This part is the journal of a small hinge in a leg frame's hip. It stays still while a bronze bush turns on it.

Along the hinge axis, from the fixed steel washer:

- The turning lug is 8 mm thick. It has a 1.2 mm bush flange on one side and a 1.2 mm thrust washer on the other.
- The lug needs 0.6 mm of end play, however hard the bolt is tightened.
- A second steel washer and the head of an M6 bolt close the stack.

The bush's bore is 8 mm H7. The load is up to 520 N across the axis, with slow swings of some tens of degrees, dry graphite and a sweaty wearer close by. Make 40 a year.

Tightening must not lock the hinge, so the bolt's clamping has to pass through this sleeve and not through the lug. Its length is therefore 8 + 2 × 1.2 + 0.6 = 11 mm.

The outside is 7.95 mm, which leaves 0.05 mm of running play in the 8 mm bush. The bore is 6.1 mm, close on the M6 bolt, so that the hinge finds its line.

That leaves a wall of 0.9 mm, which has to carry the bolt's preload. I turn it from quenched and tempered 42CrMo4 and nickel-plate it against sweat. The lead-ins outside are shallow, to keep the narrow end faces as wide as possible.

In the bush the pressure is only 520 N / (8 × 8 mm) = 8 MPa.

The model, in build123d:

```python
"""Knuckle sleeve. Clamped between steel washers by an M6 bolt."""

from build123d import *

BAR = 20
M6_FIT = 6.1
PIVOT_HOLE = 8
RUNNING_PLAY = 0.05
SLEEVE_BORE = M6_FIT
LEAD_IN = 0.3
LEAD_TAPER = 0.25
PIN_D = PIVOT_HOLE - RUNNING_PLAY
BUSH_LONG = 8
THRUST_T = 1.2
END_PLAY = 0.6
SLEEVE_EXTRA = 2 * THRUST_T + END_PLAY
LUG = BUSH_LONG


def journal(d, start, end):
    """(r, z) along a running or pressed diameter. The lead-ins are shallow, to leave wide end faces."""
    face, rim = d / 2 - LEAD_IN * LEAD_TAPER, d / 2
    return [(face, start), (rim, start + LEAD_IN), (rim, end - LEAD_IN), (face, end)]


SLEEVES = {"Knuckle sleeve": LUG + SLEEVE_EXTRA, "Short sleeve": BAR + SLEEVE_EXTRA}
name = "Knuckle sleeve"

with BuildPart() as sleeve:
    with BuildSketch(Plane.XZ):
        Polygon((SLEEVE_BORE / 2, 0), *journal(PIN_D, 0, SLEEVES[name]), (SLEEVE_BORE / 2, SLEEVES[name]), align=None)
    revolve(axis=Axis.Z)

result = sleeve.part
```
